On top of a robot's wrist two leads come out of a joint's centre and would catch on whatever the arm reaches into, so they need a guard. From that centre on the flat bracket, with x forward: the leads rise to 28 mm and run ahead, the thicker one going down through the bracket at x = 88 and the thinner into a camera unit whose back stands at x = 136, 116 mm wide and 52 high, at a point 26 mm up. There are M4 threads at (44, ±30); the guard sees knocks and rain, and 30 are built a year.

It only has to turn knocks aside and leave room for bent leads. PA12 powder printing suits a thin faceted shell at 30 a year, and the nylon takes blows without cracking.

The shell is 36 high with 3 mm walls, so 5 mm stay free above the leads. It widens from 84 just behind the joint's centre to 116 at the camera unit, where it stops 0.5 mm short. Its upper edges are bevelled by 10 mm, so that it slides off an edge and doesn't hook on it.

Two 13 mm posts run down to the bracket. Their screw heads sit deep inside, 8 mm above it, so the screws clamp a short solid foot and don't pull on the roof. A 12 mm hole in the front wall meets the camera's lead. The underside is open.

The part in CadQuery (millimetres):

```python
"""Wrist cowl."""

import cadquery as cq

SHELL = 3
GRIPPER_CAMERA_AT = 136
CAMERA_BOX = (116, 52, 30)
CLEAR = {3: 3.4, 4: 4.5, 5: 5.5, 6: 6.6, 8: 9}
HEAD_ROOM = {3: 6.5, 4: 8, 5: 9.5, 6: 11, 8: 14.5}


def bevelled(points, z0, z1, bevel, inset=0):
    """A faceted prism whose upper edge is bevelled; inset gives the room inside a shell of that wall."""
    spots = [cq.Vector(x, y, 0) for x, y in points]
    ways = [(b - a).normalized() for a, b in zip(spots, spots[1:] + spots[:1])]
    normals = [cq.Vector(-way.y, way.x, 0) for way in ways]

    def wire(z, less):
        return cq.Wire.makePolygon(
            [
                spot + (n + m) * (less / (1 + n.dot(m))) + cq.Vector(0, 0, z)
                for spot, n, m in zip(spots, normals, normals[-1:] + normals)
            ],
            close=True,
        )

    solid = cq.Solid.makeLoft(
        [
            wire(z0 - inset, inset),
            wire(z1 - bevel - 0.4 * inset, inset),
            wire(z1 - inset, bevel + 0.4 * inset),
        ],
        True,
    )
    return cq.Workplane(obj=solid)


WRIST_COWL_SCREWS = [(44, -30), (44, 30)]

front = GRIPPER_CAMERA_AT - 0.5
outline = [
    (-42, -17), (-17, -42), (30, -47), (front - 28, -58), (front, -58),
    (front, 58), (front - 28, 58), (30, 47), (-17, 42), (-42, 17),
]

bosses = cq.Workplane("XY").pushPoints(WRIST_COWL_SCREWS).circle(13 / 2).extrude(34)
camera_hole = (
    cq.Workplane("YZ", origin=(front - 16, 0, 0))
    .center(0, CAMERA_BOX[1] / 2)
    .circle(12 / 2)
    .extrude(16)
)

result = (
    bevelled(outline, 0, 36, 10)
    .cut(bevelled(outline, 0, 36, 10, SHELL))
    .union(bosses)
    .copyWorkplane(cq.Workplane("XY", origin=(0, 0, 36)))
    .pushPoints(WRIST_COWL_SCREWS)
    .cboreHole(CLEAR[4], HEAD_ROOM[4], 36 - 8)
    .cut(camera_hole)
)
```
